This part forms both sides and the round nose of a robot's upper arm. The floor, the deck and a thick seat for the elbow drive all fit inside it, and it joins them to the carriage plate.

Take the elbow axis and the floor's underside as datum. The inner plates end in a nose of 115 mm radius about the axis. From there they widen evenly to 330 mm at the carriage, 875 mm behind the axis. The deck's top lies at 158 mm. Above the seat the nose stays open for the elbow motor.

At the carriage the arm sees a bending moment of about 3.1 kN m. With the forearm bent sideways, it is also twisted by about 1.6 kN m. The robot makes over a million cycles a year, so joints in the highly loaded sides are unwelcome. We build 60 robots a year.

Two sides and a nose could be three pieces, but that puts two upright seams beside the elbow drive, where the twist enters. I make them from one strip of S235, laser-cut and rolled round the nose, about 2.12 m long when flat.

The strip is 5 mm thick and 158 mm high, from the floor's underside to the deck's top, so both plates can be welded to it along their edges and close the box. Even without help from floor and deck, the two sides have a section modulus of 2 x 5 x 158² / 6 = 41,600 mm³. The 3.1 kN m then gives 75 N/mm².

Outside, the nose has a radius of 120 mm and the root is 340 mm wide. The strip's ends are cut square. Because the sides run at 3.3 degrees, their inner edges touch the carriage plate, and the weld fills the 0.3 mm that stays open outside.

The part in CadQuery (millimetres):

```python
"""Arm wall."""

import math
import cadquery as cq

UPPER_ARM = 1130  # swivel axis to elbow axis
SKIM = 1  # taken off a seat after welding
COLUMN = 350
RAIL_SEAT_T = 14
RAIL_X = COLUMN / 2 + RAIL_SEAT_T
BLOCK_H = 42
CARRIAGE_T = 25
CARRIAGE_X = RAIL_X + BLOCK_H - SKIM
ARM_W = 240
ARM_ROOT = 340
ARM_H = 158
ARM_T = 5
ARM_L = UPPER_ARM - CARRIAGE_X - CARRIAGE_T
ARM_TAPER = math.degrees(math.atan((ARM_ROOT - ARM_W) / 2 / ARM_L))


def polar(r, degrees):
    return (r * math.cos(math.radians(degrees)), r * math.sin(math.radians(degrees)))


def arm_half_width(x, inset):
    taper = math.radians(ARM_TAPER)
    return (ARM_W / 2 - inset) / math.cos(taper) - x * math.tan(taper)


# the ends are square to the sides, and their inner edges meet the carriage
INNER_X = -ARM_L
OUTER_X = -ARM_L + ARM_T * math.sin(math.radians(ARM_TAPER))
INNER_Y = arm_half_width(INNER_X, ARM_T)
OUTER_Y = arm_half_width(OUTER_X, 0)
OUTER_R = ARM_W / 2
INNER_R = OUTER_R - ARM_T

result = (
    cq.Workplane("XY")
    .moveTo(OUTER_X, OUTER_Y)
    .lineTo(*polar(OUTER_R, 90 - ARM_TAPER))
    .threePointArc((OUTER_R, 0), polar(OUTER_R, ARM_TAPER - 90))
    .lineTo(OUTER_X, -OUTER_Y)
    .lineTo(INNER_X, -INNER_Y)
    .lineTo(*polar(INNER_R, ARM_TAPER - 90))
    .threePointArc((INNER_R, 0), polar(INNER_R, 90 - ARM_TAPER))
    .lineTo(INNER_X, INNER_Y)
    .close()
    .extrude(ARM_H)
)
```
